At the bottom of an internal gripper, this part is drawn upward by a rod and squeezes a rubber sleeve. It is also the first thing to enter the workpiece, whose bore may be as small as 66 mm.

Measure down from the rod's end face. The rod is 15.93 mm across, with a 12.2 mm counterbore 2.5 deep and M12 × 1.25 threads to 23 deep. A 12 × 16 × 1.5 sealing washer goes against its end. The sleeve's lower bead, 35 mm bore, 54.5 mm outside and 16.5 long, ends at 20.5 and must stay put when squeezed. Nothing may hang below 30.

The rod pulls with up to 1,340 N. A missed bore means 250 N sideways at the rim. Air for the workpiece comes down the rod, and a 6 mm hexagon key must pass up into it while a face spanner with 4 mm pins holds this part. Quantity: 500 a year.

Entry comes first: the disc is 60 mm across, 3 mm a side inside the smallest bore, and tapers to 53 mm at its lower face so that it finds the hole.

A boss 36 mm across and 15 mm long stretches the 35 mm bead. A channel 55 mm across and 4 mm deep holds the bead's end, so it can't slip outward. The 4 mm floor left below carries the sleeve's push at about 21 N/mm².

The M12 shank is 21 mm long and engages some 16 mm of thread. Its 7.2 mm hole passes both the air and the key's corners. With the knock 21.5 mm from the first engaged thread, the shank sees about 61 N/mm² in bending. Tightening to 6 N m adds 54 N/mm² and the pull at most 29 N/mm², still well within 6061-T6.

I turn it from bar in two chuckings, mill the channel and drill two 4.2 mm spanner holes 26 mm apart. Anodising protects it.

The part in FreeCAD (millimetres):

```python
"""Disc: heights run up from its lower face, which lies 24.5 mm below the rod's end face."""

import math

import FreeCAD as App
import Part
from FreeCAD import Vector

EDGE = 0.5
DRILL_POINT = 140
SHANK_D = 12
NOSE_D, NOSE_L, NOSE_EDGE_R = 36, 15, 2
CHANNEL_D, CHANNEL_DEPTH, CHANNEL_R, CHANNEL_LIP_R = 55, 4, 1.5, 1
DISC_D, DISC_T, DISC_TIP_D, DISC_TAPER_H, DISC_EDGE_R = 60, 8, 53, 5.5, 1
SHANK_L, SHANK_CHAMFER = 21, 0.9
DISC_HOLE_D = 7.2  # the through passage, which also passes the key for the rod
PIN_HOLE_D, PIN_HOLE_DEPTH, PIN_SPAN = 4.2, 4, 26  # for a DIN 3116 face spanner with 4 mm pins
BOSS_TOP = DISC_T + NOSE_L
DISC_H = BOSS_TOP + SHANK_L


def point_length(d):
    """Length of a drill's point."""
    return d / 2 / math.tan(math.radians(DRILL_POINT / 2))


def rim(shape, d, z):
    """The round edge of diameter d at height z."""
    return [e for e in shape.Edges
            if isinstance(e.Curve, Part.Circle)
            and abs(2 * e.Curve.Radius - d) < 1e-3
            and (e.Curve.Center - Vector(0, 0, z)).Length < 1e-3]


def turned(points):
    """The solid turned about the Z axis from a closed profile of (radius, height) points."""
    profile = Part.makePolygon([Vector(r, 0, z) for r, z in points + points[:1]])
    return Part.Face(profile).revolve(Vector(0, 0, 0), Vector(0, 0, 1), 360)


def drilling(d, depth):
    """A drilled hole with its point, from the origin down."""
    return turned([(0, 0), (0, -depth - point_length(d)), (d / 2, -depth), (d / 2, 0)])


def with_channel(blank, face, way):
    """A turned blank with the channel for one end of the sleeve, cut from the height of a face up (1) or down (-1)."""
    floor = face + way * CHANNEL_DEPTH
    base = Vector(0, 0, min(face, floor))
    channel = Part.makeCylinder(CHANNEL_D / 2, CHANNEL_DEPTH, base)
    channel = channel.cut(Part.makeCylinder(NOSE_D / 2, CHANNEL_DEPTH, base))
    part = blank.cut(channel).removeSplitter()
    part = part.makeFillet(CHANNEL_R, rim(part, NOSE_D, floor) + rim(part, CHANNEL_D, floor))
    return part.makeFillet(CHANNEL_LIP_R, rim(part, CHANNEL_D, face))


def turned_disc():
    disc = turned([
        (0, 0), (DISC_TIP_D / 2, 0), (DISC_D / 2, DISC_TAPER_H), (DISC_D / 2, DISC_T),
        (NOSE_D / 2, DISC_T), (NOSE_D / 2, BOSS_TOP),
        (SHANK_D / 2, BOSS_TOP), (SHANK_D / 2, DISC_H), (0, DISC_H),
    ])
    disc = disc.makeFillet(
        DISC_EDGE_R,
        rim(disc, DISC_TIP_D, 0) + rim(disc, DISC_D, DISC_TAPER_H) + rim(disc, DISC_D, DISC_T))
    disc = disc.makeFillet(NOSE_EDGE_R, rim(disc, NOSE_D, BOSS_TOP))
    return disc.makeChamfer(SHANK_CHAMFER, rim(disc, SHANK_D, DISC_H))


disc = with_channel(turned_disc(), DISC_T, -1)

# Through passage and holes for the face spanner
disc = disc.cut(Part.makeCylinder(DISC_HOLE_D / 2, DISC_H))
disc = disc.cut(Part.makeCone(DISC_HOLE_D / 2 + EDGE, DISC_HOLE_D / 2, EDGE))
for x in (-PIN_SPAN / 2, PIN_SPAN / 2):
    pin_hole = drilling(PIN_HOLE_D, PIN_HOLE_DEPTH)
    pin_hole.Placement = App.Placement(Vector(x, 0, 0), App.Rotation(Vector(1, 0, 0), 180))
    disc = disc.cut(pin_hole)

result = disc
Part.show(result)
```
